This part carries the sideways axis of a benchtop pipetting robot. Datum: middle of its foot, x right, z up. Two 12 mm profile rails, 400 long with M3 holes at 25, lie on its front at z = 184 and 284. It stands on a base with M5 holes at x = -160, 45, 105 and 165, 4.3 behind the plate's front, and 4 mm dowels at 70 and 200, in the middle of its thickness. Two ribs, 10 thick, stand against its front at x = ±214, with M5 threads at z = 23, 103, 184 and 234. It goes inside a hood 446 wide and 309 high with R28 corners. A belt at z = 158 runs from a motor at x = -172, fitted from behind, to an idler at x = 188 that needs ±2 of adjustment. A controller, 140 x 66 about (-60, 49), and sockets within x = 60 to 185, z = 30 to 80, reach through to the rear. Arm screws at x = 143.5 and 156.5, z = 208 and 249, are turned from behind, and so are those of the belt's clamp at x = 147 and 161, z = 166.5. The motor's bracket has M3 screws at x = -200 and -144, z = 146. Other M3 screws hold a rear cover (x = ±214 at z = 48, 148 and 248; x = -125, 0 and 125 at z = 300) and, on the front, a cable shelf (x = -115, 0 and 160, z = 118.5), a home switch (x = 115, z = 245 and 264) and cable clips (x = 137 and 188 at z = 230.7; x = 45 at z = 84.5). A stop button in the hood's right side, at z = 256, is wired from behind. The arm pushes up with 120 N, 268 in front; the plate must also bear 300 N there, which the Z motor would give if it stalled at full current. 300 a year, indoors.

The rails must lie flat and parallel, so I use 10 mm 6061-T6 plate: a laser-cut blank, then milling, with both rail seats cut in one set-up. The seats are 1 deep and 0.1 wider than the rail.

The push gives 120 x 0.268 = 32 N m. Where the controller and socket windows lie side by side, 137 of width remains, or 131 between the screw holes: 32 N m / (131 x 10² / 6) is about 15 MPa, even if the ribs took nothing. The stalled motor's 300 N gives 80 N m and about 37 MPa, and the plate yields at about 275. The windows can therefore be generous.

The outline is 441 x 306.5, which leaves 2.5 to the hood all round, so that a welded hood still slides over. The idler's screws run in slots with ±2 of travel, and their heads and those for the ribs are sunk 5.2 into the back. Four 9 mm holes let a key reach the arm's screws. Black anodising makes the plate unobtrusive behind openings in the hood.

The model, in build123d:

```python
"""Wall plate. Carries the X rails.

The origin lies 248 above the middle of the plate's foot and 41.5 in front of it; y points to the rear.
"""

import math
from functools import cache
from build123d import *

PITCH = {3: 0.5, 4: 0.7, 5: 0.8, 6: 1.0}  # ISO metric coarse
CLEAR = {3: 3.4, 4: 4.5, 5: 5.5}
SINK_D = {3: 6, 4: 7.5, 5: 9}  # counterbores for ISO 4762 heads
DRILL_POINT = 140
TIGHT = -0.02
LEAD_IN = 0.3
RAIL12 = dict(w=12, h=8, pitch=25, floor=3.5, top=13, gap=3, wide=27, long=34.7, steel=21.7, holes=(15, 20), deep=3.5)
SEAT_PLAY = 0.1
SWITCH_HOLES = 19
SHEET = 1.5
THIN_D = 1.2
SIGNAL_D = 2
CLIP_T = 0.8
ARM_X = 150
ARM_Z = 276
FOOT_H = 18
WIDTH = 450
BASE_T = 10
HOOD_PLAY = 2.5  # between the wall's welded hood and all that it is lowered over
DECK_Z = FOOT_H + BASE_T
M5_SINK = 5.2
WALL_T = 50
WALL_TOP = 63
WALL_R = 30
WALL_FOOT = DECK_Z - ARM_Z
RIM_T = 2
RIM_BACK = WALL_T - SHEET
WALL_SLOTS = ((-7, 20), (-49, -34))
PLATE_T, PLATE_INSET = 10, RIM_T + HOOD_PLAY
PLATE_BACK = RIM_BACK - RIM_T
PLATE_Y = PLATE_BACK - PLATE_T
RIB_X = 214
WALL_SCREWS = [(x, PLATE_Y + 4.3) for x in (-160, 45, 105, 165)]
WALL_DOWELS = [(x, PLATE_Y + PLATE_T / 2) for x in (70, 200)]
RIB_SCREW_Z = (-225, -145, -64, -14)
COVER_SCREWS = [(x, z) for x in (-RIB_X, RIB_X) for z in (-200, -100, 0)] + [(x, WALL_TOP - 11) for x in (-125, 0, 125)]
BOARD_WINDOW, SOCKET_WINDOW = (-136, 34, WALL_FOOT - 10, -140), (56, 190, -226, -158)  # x0, x1, z0, z1
STOP_WINDOW = (178, 204, -3, 20)  # the wires are pushed onto the button's tags through it
SHELF_Z = -150
SHELF_UP = 41
SHELF_SCREWS = [(x, SHELF_Z + SHELF_UP / 2) for x in (-115, 0, 160)]
LOOM_Z = -157
LOOM_CLIP_X = 45
LEAD_Z, LEAD_CLIP_X = -12, (137, 188)  # the X switch's lead, between the rails
X_RAIL_Z, X_RAIL_L, X_SEAT = (36, -64), 400, 1
X_BELT_Z = -90
X_MOTOR_X = -172
X_IDLER_X = 188
X_MOTOR_Z = -106
X_MOTOR_L = 40
X_BRACKET_T = 8
X_BRACKET_EARS = 28
X_MOTOR_WINDOW = (X_MOTOR_X - 24, X_MOTOR_X + 24, X_MOTOR_Z - X_MOTOR_L - 4, X_BELT_Z + 14)  # the drive comes out to the rear
X_BELT_WINDOW = (ARM_X - 15, X_IDLER_X + 12, X_BELT_Z - 5, X_BELT_Z + 14)  # reaches the clamp and the idler
X_PULLEY_W = 12
TENSION = 2
SHIM_T = 0.2
IDLER_TOP, IDLER_BLOCK = X_BELT_Z - X_PULLEY_W / 2 - SHIM_T, (22, 17, 12)
IDLER_SCREWS = [(X_IDLER_X + x, IDLER_TOP - IDLER_BLOCK[2] / 2) for x in (-7, 7)]
X_FLAG = (-35, sum(WALL_SLOTS[0]) / 2)
ROOT_SCREWS = [(x, z) for x in (-6.5, 6.5) for z in (1, -40)]
WAYS = {"+x": (1, 0, 0), "-x": (-1, 0, 0), "+y": (0, 1, 0), "-y": (0, -1, 0), "+z": (0, 0, 1), "-z": (0, 0, -1)}


def frame(at, up, along=None):
    """A place whose z points up and whose x points along."""
    return Plane(at, x_dir=WAYS[along or ("+y" if up[1] == "x" else "+x")], z_dir=WAYS[up]).location


def on(way, level, spots):
    """Places on the face that looks that way; a spot gives the two other coordinates."""
    k = "xyz".index(way[1])
    return [frame((*spot[:k], level, *spot[k:]), way) for spot in spots]


def row(middle, pitch, count):
    return [middle + pitch * (k - (count - 1) / 2) for k in range(count)]


def rail_holes(rail, middle, length):
    return row(middle, rail["pitch"], int((length - 10) // rail["pitch"]) + 1)


@cache
def turned(*profile):
    """A solid of revolution about z through points (diameter, z)."""
    with BuildPart() as solid:
        with BuildSketch(Plane.XZ):
            with BuildLine():
                Polyline([(d / 2, z) for d, z in profile], close=True)
            make_face()
        revolve(axis=Axis.Z)
    return solid.part


def point(d):
    return d / 2 / math.tan(math.radians(DRILL_POINT / 2))


def through(d, length):
    return turned((0, 0), (d, 0), (d, -length), (0, -length))


def tapped(d, deep):
    core, floor = d - PITCH[d], deep + 1.6 * PITCH[d]
    return turned((0, 0), (d, 0), (d, -deep), (core, -deep), (core, -floor), (0, -floor - point(core)))


def jig_reamed(d, deep):
    return turned((0, 0), (d + 2 * LEAD_IN, 0), (d, -LEAD_IN), (d, -deep), (0, -deep - point(d)))


def counterbored(d, sink, length, wide=None):
    wide = wide or SINK_D[d]
    return turned((0, 0), (wide, 0), (wide, -sink), (CLEAR[d], -sink), (CLEAR[d], -length), (0, -length))


def holes(tool, places):
    with Locations(*places):
        add(tool, mode=Mode.SUBTRACT)


def patch(u0, u1, v0, v1, radius=0, mode=Mode.ADD):
    """A rectangle between its edges, in the sketch at hand."""
    with Locations(((u0 + u1) / 2, (v0 + v1) / 2)):
        if radius:
            RectangleRounded(abs(u1 - u0), abs(v1 - v0), radius, mode=mode)
        else:
            Rectangle(abs(u1 - u0), abs(v1 - v0), mode=mode)


def upright(y):
    """The sketch plane (x, z) at y; it extrudes toward the front."""
    return Plane.XZ.offset(-y)


def wall_outline(inset, foot):
    with BuildSketch() as outline:
        patch(inset - WIDTH / 2, WIDTH / 2 - inset, foot, WALL_TOP - inset)
        fillet(outline.vertices().group_by(Axis.Y)[-1], WALL_R - inset)
    return outline.sketch


def spots_of(place, points, way):
    """Where points of a placed part lie, as spots on a face that looks that way."""
    k = "xyz".index(way[1])
    return [tuple(round(c, 3) for n, c in enumerate((place * Pos(*p)).position) if n != k) for p in points]


EARS = [(-SWITCH_HOLES / 2, 0), (SWITCH_HOLES / 2, 0)]
X_SWITCH_AT = frame((ARM_X + X_FLAG[0], PLATE_Y, X_FLAG[1]), "-y", "+z")
LEAD_EYE, LOOM_EYE = (SIGNAL_D, SIGNAL_D), (2 * THIN_D + SIGNAL_D, 2 * THIN_D)
LEAD_CLIPS_AT = [frame((x, PLATE_Y, LEAD_Z), "-y", "-x") for x in LEAD_CLIP_X]
LOOM_CLIP_AT = frame((LOOM_CLIP_X, PLATE_Y, LOOM_Z), "-y", "-x")


def clip_hole(eye):
    return (0, eye[0] / 2 + CLIP_T + 3.5)


X_RAIL_SCREWS = [(x, z) for z in X_RAIL_Z for x in rail_holes(RAIL12, 0, X_RAIL_L)]
X_BRACKET_SCREWS = [(X_MOTOR_X + x, X_MOTOR_Z + X_BRACKET_T / 2) for x in (-X_BRACKET_EARS, X_BRACKET_EARS)]
RIB_SCREWS = [(x, z) for x in (-RIB_X, RIB_X) for z in RIB_SCREW_Z]
LEAD_CLIP_SCREWS = [spot for place in LEAD_CLIPS_AT for spot in spots_of(place, [clip_hole(LEAD_EYE)], "-y")]
LOOM_CLIP_SCREW = spots_of(LOOM_CLIP_AT, [clip_hole(LOOM_EYE)], "-y")

with BuildPart() as plate:
    with BuildSketch(upright(PLATE_BACK)):
        add(wall_outline(PLATE_INSET, WALL_FOOT))
        for window in (BOARD_WINDOW, SOCKET_WINDOW):
            patch(*window, 8, Mode.SUBTRACT)
        for window in (X_MOTOR_WINDOW, X_BELT_WINDOW, STOP_WINDOW):
            patch(*window, 4.2, Mode.SUBTRACT)
        with Locations(*IDLER_SCREWS):
            SlotCenterToCenter(2 * TENSION, CLEAR[4], mode=Mode.SUBTRACT)
    extrude(amount=PLATE_T)
    with BuildSketch(upright(PLATE_Y + X_SEAT)):  # rail seats
        with Locations(*[(0, z) for z in X_RAIL_Z]):
            SlotCenterToCenter(X_RAIL_L + 1, RAIL12["w"] + SEAT_PLAY)
    extrude(amount=X_SEAT, mode=Mode.SUBTRACT)
    with BuildSketch(upright(PLATE_BACK)):  # recesses for the heads of the tensioner's screws and the ears of the motor's bracket
        with Locations((X_IDLER_X, IDLER_SCREWS[0][1])):
            SlotCenterToCenter(IDLER_SCREWS[1][0] - IDLER_SCREWS[0][0] + 2 * TENSION, 8.4)
        with Locations((X_MOTOR_X, X_BRACKET_SCREWS[0][1])):
            SlotCenterToCenter(2 * X_BRACKET_EARS + X_BRACKET_T, X_BRACKET_T + 0.4)
    extrude(amount=M5_SINK, mode=Mode.SUBTRACT)
    holes(tapped(3, 5.5), on("-y", PLATE_Y + X_SEAT, X_RAIL_SCREWS))
    holes(tapped(3, 7), on("-y", PLATE_Y, SHELF_SCREWS + LEAD_CLIP_SCREWS + LOOM_CLIP_SCREW + spots_of(X_SWITCH_AT, EARS, "-y")))
    holes(tapped(3, 5.5), on("+y", PLATE_BACK, COVER_SCREWS))
    holes(counterbored(5, M5_SINK, PLATE_T), on("+y", PLATE_BACK, RIB_SCREWS))
    holes(through(3, PLATE_T), on("+y", PLATE_BACK, X_BRACKET_SCREWS))
    holes(through(9, PLATE_T), on("+y", PLATE_BACK, [(ARM_X + x, z) for x, z in ROOT_SCREWS]))  # ways to the arm's screws
    holes(tapped(5, 13), on("-z", WALL_FOOT, WALL_SCREWS))
    holes(jig_reamed(4 + TIGHT, 5.5), on("-z", WALL_FOOT, WALL_DOWELS))

result = plate.part
```
